- Output shaft of a right-angle gearhead. It slides over an indexer's camshaft and drives it.
- All stations are measured along the axis from the gearhead's mounting face.
- Camshaft: Ø25 h6, reaching in to 64 mm, with an 8 × 7 × 50 key from 10 to 60 mm. The gearhead must slide off again for service.
- Bearings 40 × 68 × 15 start at 12 and 99 mm. Seals for a 40 mm shaft run at 2 to 9 and 117 to 124 mm.
- Bevel ring gear: bore 46 mm, from 32 to 58 mm, with a 14 × 9 × 22 key. It pushes toward the mounting face in both directions of turning.
- A cap closes the far end at 132 mm.
- 57 N·m rated, 103 N·m peak, 45 rpm either way, in grease.
- Yearly need: 600.

Torque enters from the ring gear and leaves through the camshaft's key, so one tube carries both keyways. I turn it from quenched and tempered 42CrMo4. At 103 N·m the 8 mm key carries 103 / 0.0125 = 8.2 kN on 42 × 3 mm of its side, or 65 MPa, which this steel takes without surface hardening.

The bore runs right through, so that its keyway can be broached. The ring gear's keyway lies on the opposite side. That leaves 5 mm of wall under it; on the same side only 1.7 mm would remain.

The ring gear always pushes toward the mounting face, so a solid Ø53 collar backs it there and a circlip is enough on the other side. From the seat outward the shaft steps down from 46 to 45 and 40 mm, and the gear slides freely until it reaches its press fit.

Each Ø40 journal runs on past its bearing as the seal's track, so one grinding pass finishes both.

The part in OpenSCAD (millimetres):

```openscad
// Hollow shaft.

$fn = 192;
eps = 0.01;

K5 = 0.01;  // over size: seat of a ball bearing's inner ring
PRESS = 0.02;  // over size: pressed seat
RELIEF_R = 0.6;  // DIN 509 E at a ground shoulder: radius, and angle of the run-out
RELIEF_RAMP = 15;
RELIEF = [2.5, 0.3, RELIEF_R];
OUTPUT_BEARING = [40, 68, 15];  // ISO 15 6008
KEYWAY_R = 0.5;
DRIVE_KEY = [8, 7, 50, 4, 3.3];
RING_KEY = [14, 9, 22, 5.5, 3.8];
RING_CLIP = [42.5, 1.75, 4.7, 6.7, 5.6, 2.5];
CLIP_PLAY = 0.1;
SHAFT_D = 25;
INNER_BEARING_X = 12;
OUTER_BEARING_X = 99;
HOLLOW_SHAFT = [0.5, 126];
OUTPUT_SHOULDER_D = 47;
RING_BORE = 46;
RING_COLLAR_D = 53;
RING_HUB = [32, 58];

function unit(v) = v / norm(v);

// Points that replace the corner p: a chamfer or, if size is negative, the arc of a square corner.
function worked_corner(p, u, v, size) =
    size > 0
        ? [p + size * u, p + size * v]
        : [for (a = [0 : 7.5 : 90]) p - size * ((1 - sin(a)) * u + (1 - cos(a)) * v)];

// Outline of a turned piece: [diameter, station], with a third size for a chamfer or, if negative, a radius.
module half_section(corners) {
    n = len(corners);
    points = [for (c = corners) [c[0] / 2, c[1]]];
    polygon([
        for (i = [0 : n - 1])
            let (
                p = points[i],
                u = unit(points[(i + n - 1) % n] - p),
                v = unit(points[(i + 1) % n] - p)
            )
            each len(corners[i]) == 3 ? worked_corner(p, u, v, corners[i][2]) : [p]
    ]);
}

// Corners of the grinding relief of a seat that lies to this side of its shoulder.
function relief(d, shoulder, side, size = RELIEF) =
    let (
        width = size[0],
        depth = size[1],
        floor_d = d - 2 * depth,
        flat = width - depth / tan(RELIEF_RAMP),
        root = [floor_d, shoulder, -size[2]],
        ramp = [floor_d, shoulder + side * flat],
        runout = [d, shoulder + side * width]
    )
    side > 0 ? [root, ramp, runout] : [runout, ramp, root];

// Corners of a clip's groove, from its floor up to the diameter d beyond it.
function clip_groove(d, clip, start) =
    let (stop = start + clip[1] + CLIP_PLAY)
    [[clip[0], start], [clip[0], stop], [d, stop]];

module key_pocket(key) {
    linear_extrude(key[1])
        hull()
            for (side = [-1, 1])
                translate([side * (key[2] - key[0]) / 2, 0])
                    circle(d = key[0]);
}

module shaft_keyway(key, shaft_d, middle, angle = 0) {
    rotate([0, 0, angle])
        translate([shaft_d / 2 - key[3], 0, middle])
            rotate([0, 90, 0])
                key_pocket(key);
}

module hub_keyway(key, bore) {
    translate([0, 0, start - eps])
        linear_extrude(end - start + 2 * eps)
            offset(r = KEYWAY_R)
                offset(delta = -KEYWAY_R)
                    translate([0, -key[0] / 2])
                        square([bore / 2 + key[4], key[0]]);
}

journal = OUTPUT_BEARING[0] + K5;
inner = INNER_BEARING_X + OUTPUT_BEARING[2];
start = HOLLOW_SHAFT[0];
end = HOLLOW_SHAFT[1];

difference() {
    rotate_extrude()
        half_section([
            [SHAFT_D, start, 1],
            [journal, start, 1],
            each relief(journal, inner, -1),
            [OUTPUT_SHOULDER_D, inner],
            [OUTPUT_SHOULDER_D, inner + 2],
            [RING_COLLAR_D, inner + 2, 0.5],
            [RING_COLLAR_D, RING_HUB[0]],
            each relief(RING_BORE + PRESS, RING_HUB[0], 1),
            [RING_BORE + PRESS, RING_HUB[1], 0.6],
            each clip_groove(RING_BORE - 1, RING_CLIP, RING_HUB[1]),
            [RING_BORE - 1, OUTER_BEARING_X],
            each relief(journal, OUTER_BEARING_X, 1),
            [journal, end, 1],
            [SHAFT_D, end, 1]
        ]);
    hub_keyway(DRIVE_KEY, SHAFT_D);
    shaft_keyway(RING_KEY, RING_BORE, (RING_HUB[0] + RING_HUB[1]) / 2, 180);
}
```
